Front end of an oil-filled hydrophone array towed by an underwater glider, 20 a year. z runs aft from the hinge pin that joins it to the tow block.

- Tow block: 14 mm thick, its end rounded to 10 mm from the pin. The pin is 6 mm, with 30.8 mm between head and clip.
- The head swings ±40°. A 5 mm stop pin in the block, 15 mm ahead of the hinge, must catch it there.
- The pull is 200 N, passed on to a 2 mm aramid loop round a 6 mm cross pin.
- A rubber sleeve with a 36 mm bore and 48 mm outside slides on from behind over 28 mm. A 7 mm band clamps it 2 mm from its front end.
- A 3.6 mm signal cable enters from the front, must be sealed against oil, and needs room for a slack coil 22 mm across.
- Oil inside balances the sea pressure.

The pull is small and the pressure balanced, so PVC is strong enough. It does not corrode and turns cleanly from bar.

The neck is 30 mm across, to suit the pin. A 14.6 mm slot makes the fork, and its root at z = 13 clears the block's end by 3 mm. The tips end at z = −9, where they meet the stop pin at 40°. Each cheek bears on the hinge pin with about 2 MPa.

Behind the neck the body grows to 48 mm, flush with the sleeve. The 36 mm spigot has two shallow grooves that the rubber is pressed into, the first under the band.

A 25 mm bore from the rear holds the slack coil. The aramid loop's pin is pressed through the spigot at z = 148, where 200 N gives 3 MPa in the walls.

The cable enters beside the neck through a 5 mm hole, slanted 12° into the bore. It is potted over 38 mm as the seal.

CAD program (build123d, mm):

```python
"""Array head."""

from collections import namedtuple
from math import cos, radians, sin, tan
from build123d import *

def polar(radius, angle, centre=(0, 0)):
    return (centre[0] + radius * cos(radians(angle)), centre[1] + radius * sin(radians(angle)))


Bore = namedtuple("Bore", "at along d depth through tap pitch thread reamed", defaults=(0, 0, 0, False))
DOWN = (0, 0, -1)
DRILL_POINT = 0.3


def drilled(spots, z, d, depth, along=DOWN, through=True):
    return [Bore((*spot, z), along, d, depth, through) for spot in spots]


CROSS_HIGH = 14
TOW_PLAY = 0.3
FORK_TIP = -9
FORK_ROOT = 13
PIN_HOLE = 6.3
HEAD_R = 24
HEAD_FACE = 50
HEAD_END = 130
NECK_R = 15
HEAD_BORE_R = 12.5
HEAD_FLOOR = 88
HEAD_CABLE_Z = 17.7
HEAD_CABLE_WAY = 5
HEAD_CABLE_SLANT = 12
HEAD_SPIGOT_R, HEAD_SPIGOT, HEAD_GROOVES, HEAD_GROOVE = 18, 28, (HEAD_END + 3.5, HEAD_END + 9.5), (3, 0.8)
ROPE_PIN_D = 6
HEAD_PIN_Z = HEAD_END + 18
HEAD_OUTSIDE = [(NECK_R - 1, FORK_TIP), (NECK_R, FORK_TIP + 1), (NECK_R, HEAD_FACE), (HEAD_R - 2, HEAD_FACE), (HEAD_R, HEAD_FACE + 18), (HEAD_R, HEAD_END),
                (HEAD_SPIGOT_R, HEAD_END), (HEAD_SPIGOT_R, HEAD_END + HEAD_SPIGOT - 4), (HEAD_SPIGOT_R - 1, HEAD_END + HEAD_SPIGOT)]
HEAD_INSIDE = [(0, HEAD_FLOOR), (HEAD_BORE_R, HEAD_FLOOR), (HEAD_BORE_R, HEAD_END + HEAD_SPIGOT)]
CABLE_WAY = drilled([(0, HEAD_CABLE_Z + tan(radians(HEAD_CABLE_SLANT)))], HEAD_FACE - 1, HEAD_CABLE_WAY, HEAD_FLOOR - HEAD_FACE + 3, (0, *polar(1, 90 + HEAD_CABLE_SLANT)))
HEAD_HOLES = drilled([(0, NECK_R)], 0, PIN_HOLE, 2 * NECK_R, (0, -1, 0)) + CABLE_WAY + drilled([(HEAD_SPIGOT_R, 0)], HEAD_PIN_Z, ROPE_PIN_D - 0.1, 2 * HEAD_SPIGOT_R, (-1, 0, 0))
UNDER_TOP = (Align.CENTER, Align.CENTER, Align.MAX)


def half_section(outside, inside=None):
    """Half of a round piece from two rows of (radius, z) with z rising; a third number is the radius of the arc that ends there."""
    inside = inside or [(0, outside[0][1]), (0, outside[-1][1])]
    ends = [[(0, outside[k][1])] if inside[k][0] == 0 and inside[k][1] != outside[k][1] else [] for k in (-1, 0)]
    loop = outside + ends[0] + inside[::-1] + ends[1]
    with BuildSketch(Plane.XZ) as section:
        with BuildLine():
            for a, b in zip(loop, loop[1:] + loop[:1]):
                RadiusArc(a[:2], b[:2], b[2]) if len(b) == 3 else Line(a[:2], b)
        make_face()
    return section.sketch


def grooves(radius, places, wide, deep):
    with BuildSketch(Plane.XZ) as section:
        with Locations(*[(radius, z) for z in places]):
            Rectangle(2 * deep, wide)
    return section.sketch


def cutters(holes):
    """What drill, tap and reamer take away."""
    solids = []
    for hole in holes:
        r = hole.d / 2
        side = [(r + 0.3, 0), (r, 0.3)] if hole.reamed else [(r, 0)]
        if hole.tap:
            side = [(hole.tap / 2, 0), (hole.tap / 2, hole.thread)] + ([] if hole.through else [(r, hole.thread)])
        if side[-1][1] < hole.depth:
            side.append((r, hole.depth))
        tip = hole.depth + (0 if hole.through else DRILL_POINT * hole.d)
        section = Face(Wire.make_polygon([(x, 0, z) for x, z in [(0, 0), *side, (0, tip)]]))
        solids.append(Plane(hole.at, z_dir=hole.along) * Solid.revolve(section, 360, Axis.Z))
    return solids


with BuildPart() as head:
    revolve(half_section(HEAD_OUTSIDE, HEAD_INSIDE), Axis.Z)
    revolve(grooves(HEAD_SPIGOT_R, HEAD_GROOVES, *HEAD_GROOVE), Axis.Z, mode=Mode.SUBTRACT)
    with Locations((0, 0, FORK_ROOT)):
        Box(2 * HEAD_R, CROSS_HIGH + 2 * TOW_PLAY, FORK_ROOT - FORK_TIP, align=UNDER_TOP, mode=Mode.SUBTRACT)
    add(cutters(HEAD_HOLES), mode=Mode.SUBTRACT)

result = head.part
```
